- One of the two middle boards in a round, loose lid, 360 mm across, for a charcoal oven.
- Datum: the lid's centre, at its top face. The board covers one side of the centre line, from 0 to 90 mm.
- Its neighbours are a matching middle board at 0 and an edge board at 90 mm, both glued to it.
- A handle batten crosses the lid at right angles to the joints, through the centre. Its dovetail is 5 mm deep, 13 mm wide at the bottom, with 76° flanks, and has to slide in.
- The lid rests on a rim whose flat is about 170 mm from the centre.
- Below: gas at 160 to 180 °C, and steam. Above: rain.
- The whole lid may weigh 1 kg.
- 2,000 a year.

Weight and heat both point to wood: it is light, and it conducts little. Pine at 12 mm thick puts the whole lid at about 0.65 kg.

The grain runs along the board, parallel to the glue joints. Swelling then happens across the lid, along the batten, which is glued to only one of the middle boards, so that the others can slide. At 90 mm wide, the board comes from common stock and cups less than a wide one.

The dovetail groove crosses the grain. It is 5 mm deep, which leaves 7 mm of wood under it, and 13.2 mm wide at the bottom, so the 13 mm batten slides with 0.2 mm of play.

The board is planed, then routed to its part of the 360 mm circle. The upper edge of the curve is rounded to 1 mm.

The model, in CadQuery:

```python
"""Inner board."""

from math import radians, tan
import cadquery as cq

LID_D, LID_T, BOARD_W, LID_EDGE = 360, 12, 90, 1
HANDLE_T = 13
DOVETAIL_H, DOVETAIL_ANGLE, DOVETAIL_PLAY = 5, 76, 0.2
GROOVE_W = HANDLE_T + DOVETAIL_PLAY


def dovetail(width):
    """Its section, hanging from the lid's top face."""
    neck = width / 2 - DOVETAIL_H / tan(radians(DOVETAIL_ANGLE))
    return [(-neck, 0), (-width / 2, -DOVETAIL_H), (width / 2, -DOVETAIL_H), (neck, 0)]


start = 0

lid = (
    cq.Workplane("XY")
    .circle(LID_D / 2)
    .extrude(-LID_T)
    .rotate((0, 0, 0), (0, 0, 1), -90)
    .edges(">Z")
    .fillet(LID_EDGE)
)
strip = cq.Workplane("XY", origin=(0, start + BOARD_W / 2, -LID_T)).box(
    2 * LID_D, BOARD_W, LID_T, centered=(True, True, False)
)
groove = cq.Workplane("XZ").polyline(dovetail(GROOVE_W)).close().extrude(LID_D, both=True)

result = lid.intersect(strip).cut(groove)
```
